Lens and mirror of a vacuum instrument are each held in a threaded plate between two rings. Design the ring; 200 are needed a year.

- The plate is 12.7 thick, threaded right through: 51.7 diameter, 0.635 pitch.
- The optics are 50.8 across. The thicker one, the mirror, is 7.7 at its edge. With a ring on each side, the stack may stand up to 0.5 out of the plate.
- The lens collects light from a point 54 in front of its flat face. The ring must pass a cone of at least 20° half-angle, and more is better.
- It is tightened by hand with a forked spanner from the open side, where the lens may bulge out, and must not scratch the glass.
- Ultra-high vacuum, bake at 120 °C, little stray reflection.

Every millimetre of bore is light. A 20° cone needs 39.3; I open the ring to 48.3, which passes 24.1° and still covers 1.25 of the optic's edge all round. The wall between bore and thread is then 1.64 at the crests and about 1.25 under the roots, enough for a ring that only presses lightly on glass.

Two rings and the 7.7 mirror must share a 12.7 plate, so each ring is 2.5 thick. That puts the stack flush and gives almost four turns of thread.

One face is plain and bears on the optic. The other has a slot straight across, 1.5 wide and 0.8 deep, for the spanner's tips, which stay 1.7 above the optic's edge.

6061 is light and easy to thread, and black anodising cuts the reflections. At the plate's nominal 51.7 the thread would have no play and no room for the anodising, so the ring would bind. I cut it 0.12 under size, to 51.58; the anodising takes up 0.04 of that. I turn the rings from tube and cut the thread while the wall is still thick; a 1.6 mm wall would spring away from the tool. Boring, parting and slotting follow.

The model, in CadQuery:

```python
"""Retaining ring. Bears on the optic with z = 0; the spanner slots are on the other side."""

import cadquery as cq

OPTIC_THREAD_D = 51.7  # 2.035-40 lens tube thread
RING_THREAD_PLAY = 0.12  # the ring's thread is cut this far under size; anodising takes up 0.04
PLATE_W = 71.1
RING_BORE, RING_T, RING_SLOT_W, RING_SLOT_DEPTH = 48.3, 2.5, 1.5, 0.8  # spanner slots

ring = (
    cq.Workplane("XY")
    .circle((OPTIC_THREAD_D - RING_THREAD_PLAY) / 2)
    .circle(RING_BORE / 2)
    .extrude(RING_T)
)
slots = (
    cq.Workplane("XY", origin=(0, 0, RING_T))
    .rect(PLATE_W, RING_SLOT_W)
    .extrude(-RING_SLOT_DEPTH)
)

result = ring.cut(slots)
```
